- Right column of a bench robot's bridge.
- Datum: inner face, front edge, lower end (out / back / up, mm).
- Base wall on the inner face: M8 threads 20 and 80 back, 20 and 106 up; 6 mm pins 50 back, same heights.
- Beam end on the inner face: M6 threads 51 and 90 back, 487 and 567 up; 4 mm pins 40.75 back, 485 and 569 up.
- Bumper with M4 stud on the inner face, 8 back, 527 up. It pushes outward with 500 N.
- Front cover: 3.4 mm holes 24 out, 512 and 542 up. Rear cover: 21 out, 507 and 547 up.
- End covers, 3 thick, the upper one flush with the beam at 577: 4.5 mm holes at 17 out, 7 back and 33 out, 38 back.
- A turning tool passes 4 mm from the front inner corner.
- Indoors; 400 a year.

All heavy joints are on one face, so the section is lopsided: a 40 x 100 hollow extrusion with an 8 mm wall there and 4 mm elsewhere. 6063-T6 extrudes well, and the ports for the end covers come with it.

If this column takes the bumper's push alone, the bending moment at the upper base bolts is 500 N × 421 mm = 210 N m. With the bolt holes taken off, that gives about 20 MPa.

The bolt heads sit inside, on the thick wall. Holes of 14 and 10.5 in the outer wall let heads and key through.

Each pair of pins gets one reamed hole and one slot. The hole sets the height and the slot only the angle, so a small error in the pins' distance doesn't jam them. The column is sawn to 574, and with its 3 mm cover it ends flush with the beam.

CAD program (build123d, mm):

```python
"""Column right, in the robot's coordinates: x out, y back, z up. The brief's datum lies at (260, 430, 18)."""

from functools import cache
from build123d import *

UP, DOWN, RIGHT, LEFT, REAR, FRONT = (0, 0, 1), (0, 0, -1), (1, 0, 0), (-1, 0, 0), (0, 1, 0), (0, -1, 0)
BOTH = (-1, 1)
CORE = {3: 2.5, 4: 3.3, 5: 4.2, 6: 5.0, 8: 6.8}
CLEAR = {3: 3.4, 4: 4.5, 5: 5.5, 6: 6.6, 8: 9.0}
EDGE_BREAK = 0.3
DOWEL_D = 4
FRAME_DOWEL_D = 6
DOWEL_PLAY, DOWEL_RUN = 0.03, 1  # the second dowel of a pair enters a slot: so much wider than the dowel, and longer each way
BASE_X = 260
BASE_Z = 15
GROOVE_Z = (38, 124)
GROOVE_W = 10
AXIS_HALF = 260
WEB_T, LAND = 8, 0.5
BUFFER_Z = 29
COLUMN_W, COLUMN_Y, COLUMN_REAR, COLUMN_WALL, COLUMN_CHEEK, COLUMN_CAP_T, BRIDGE_TOP = 40, 430, 530, 4, 8, 3, 595
COLUMN_X = BASE_X + COLUMN_W
COLUMN_BOLT_Y, COLUMN_PORTS = (450, 510), [(277, 437), (293, 468)]  # the end covers' screws stand clear of a cable chain that rolls over the column's top, 53 to 89 back
COLUMN_DOWELS = [(BASE_X, (COLUMN_Y + COLUMN_REAR) / 2, z) for z in GROOVE_Z]  # they hold the columns upright
COLUMN_KEY_D = 14  # ways to the column's bolts, closed by plugs
BEAM_H = 100
BEAM_DEPTH = 63
X_AXIS = Location(Plane((0, COLUMN_REAR - BEAM_DEPTH, BRIDGE_TOP - BEAM_H / 2), RIGHT, FRONT))
BEAM_PORTS = [(s * 40, z) for s in BOTH for z in (-14, -53)]
BEAM_DOWELS = [(AXIS_HALF, s * 42, (LAND - WEB_T) / 2) for s in BOTH]
MOTOR_COVER_HOLES = [(x, s * 20) for x in (183, 281) for s in BOTH]
FASCIA_Z = COLUMN_REAR - BEAM_DEPTH - COLUMN_Y
FASCIA_HOLES = [(a * 284, b * 15) for a in BOTH for b in BOTH]


def stand(at, way=UP, along=None):
    """A place whose z axis points this way."""
    return Location(Plane(at, x_dir=along, z_dir=way) if along else Plane(at, z_dir=way))


def seen(frame, point):
    """A point of that frame, in the product's coordinates."""
    return (frame * Pos(point)).position


def outline(*corners):
    """A polygon; a corner's third number is its radius."""
    with BuildSketch() as shape:
        Polygon(*[c[:2] for c in corners], align=None)
        for x, y, *radius in corners:
            if radius:
                fillet(shape.vertices().sort_by_distance((x, y, 0))[0], radius[0])
    return shape.sketch


def panel(x0, x1, y0, y1, radius=None):
    return outline(*[(*c, radius) if radius else c for c in ((x0, y0), (x1, y0), (x1, y1), (x0, y1))])


def along_z(sketch, z0, z1, mode=Mode.ADD):
    """Extrudes a sketch drawn in (x, y)."""
    extrude(Plane.XY.offset(z0) * sketch, z1 - z0, dir=UP, mode=mode)


@cache
def turned(*corners):
    """A round body about z, from the (radius, z) corners of its half section."""
    with BuildPart() as body:
        revolve(Plane.XZ * outline(*corners), Axis.Z)
    return body.part


def pattern(body, points, way=UP, mode=Mode.ADD):
    with Locations(*[stand(p, way) for p in points]):
        add(body, mode=mode)


def sink(points, way, *steps):
    """Holes that open toward way, from the (diameter, depth) corners of their wall."""
    wall = [(d / 2, -depth) for d, depth in steps]
    pattern(turned((0, 0), *wall, *([(0, wall[-1][1])] if wall[-1][0] else [])), points, way, Mode.SUBTRACT)


def drill(points, way, d, depth):
    sink(points, way, (d, 0), (d, depth))


def tap_through(points, way, m, depth):
    drill(points, way, m, depth)


def dowel_slot(pair, way, depth, d=DOWEL_D):
    """The slot for the second dowel of a pair. It points at the first, so that their distance may vary."""
    first, second = map(Vector, pair)
    r = (d + DOWEL_PLAY) / 2
    extrude(Plane(second, first - second, way) * slot(-r - DOWEL_RUN, r + DOWEL_RUN, -r, r, r), -depth, mode=Mode.SUBTRACT)


def break_ends(bar, plane, size=EDGE_BREAK):
    """Breaks the outline of a prism's two end faces, which lie along that plane."""
    chamfer([edge for face in bar.faces().filter_by(plane) for edge in face.outer_wire().edges()], size)


def screw_ports(m, wall, *ports):
    """Screw ports of a profile, at the thread's core size: (x, y, angle toward which the port is open); its root lies behind."""
    for x, y, angle in ports:
        with Locations(Location((x, y), angle)):
            Circle(r := CORE[m] / 2 + wall)
            Rectangle(1.5 * r, 2 * r, align=(Align.MAX, Align.CENTER))
            Circle(CORE[m] / 2, mode=Mode.SUBTRACT)
            Rectangle(r + 0.2, CORE[m] / 2, align=(Align.MIN, Align.CENTER), mode=Mode.SUBTRACT)


def slot(x0, x1, y0, y1, _):
    """A slot with round ends that fills these bounds."""
    with BuildSketch() as shape:
        with Locations(((x0 + x1) / 2, (y0 + y1) / 2)):
            SlotOverall(max(x1 - x0, y1 - y0), min(x1 - x0, y1 - y0), rotation=90 * (y1 - y0 > x1 - x0))
    return shape.sketch


BEAM_BOLTS = [seen(X_AXIS, (BASE_X + COLUMN_CHEEK, y, z)) for y, z in BEAM_PORTS]
COLUMN_BOLTS = [Vector(BASE_X + COLUMN_CHEEK, y, z) for y in COLUMN_BOLT_Y for z in GROOVE_Z]
COLUMN_HEAD_DOWELS = [seen(X_AXIS, p) for p in reversed(BEAM_DOWELS)]
COLUMN_SEATS = [(COLUMN_DOWELS, FRAME_DOWEL_D), (COLUMN_HEAD_DOWELS, DOWEL_D)]  # the reamed holes set the heights, the slots the angles
COLUMN_Z = (BASE_Z + COLUMN_CAP_T, BRIDGE_TOP - COLUMN_CAP_T)


def column_outline():
    return outline((BASE_X, COLUMN_Y, 2), (COLUMN_X, COLUMN_Y, 6), (COLUMN_X, COLUMN_REAR, 6), (BASE_X, COLUMN_REAR, 2))


def column_section():
    with BuildSketch() as section:
        add(column_outline())
        add(panel(BASE_X + COLUMN_CHEEK, COLUMN_X - COLUMN_WALL, COLUMN_Y + COLUMN_WALL, COLUMN_REAR - COLUMN_WALL, 1), mode=Mode.SUBTRACT)
        with Locations(*[(BASE_X, y) for y in COLUMN_BOLT_Y]):
            Rectangle(2, GROOVE_W + 1, mode=Mode.SUBTRACT)
        screw_ports(4, 2.5, *[(*port, angle) for port, angle in zip(COLUMN_PORTS, (90, 180))])
    return section.sketch


@cache
def plain_column():
    with BuildPart() as column:
        along_z(column_section(), *COLUMN_Z)
        break_ends(column.part, Plane.XY)
        for z, way in zip(COLUMN_Z, (DOWN, UP)):
            tap_through([(x, y, z) for x, y in COLUMN_PORTS], way, 4, 9)
        for bolts, m, key in ((COLUMN_BOLTS, 8, COLUMN_KEY_D), (BEAM_BOLTS, 6, 10.5)):
            drill(bolts, RIGHT, CLEAR[m], COLUMN_CHEEK)
            drill([(COLUMN_X, p.Y, p.Z) for p in bolts], RIGHT, key, COLUMN_WALL + 1)
        tap_through([seen(X_AXIS, (x, y, FASCIA_Z)) for x, y in FASCIA_HOLES if x > 0], FRONT, 3, COLUMN_WALL)
        tap_through([seen(X_AXIS, (BASE_X, 0, BUFFER_Z))], LEFT, 4, COLUMN_CHEEK)
        for pair, d in COLUMN_SEATS:
            drill(pair[:1], LEFT, d, COLUMN_CHEEK)
            dowel_slot(pair, LEFT, COLUMN_CHEEK, d)
    return column.part


with BuildPart() as column:
    add(plain_column())
    tap_through([seen(X_AXIS, (x, y, -BEAM_DEPTH)) for x, y in MOTOR_COVER_HOLES if x > BASE_X], REAR, 3, COLUMN_WALL)

result = column.part
```
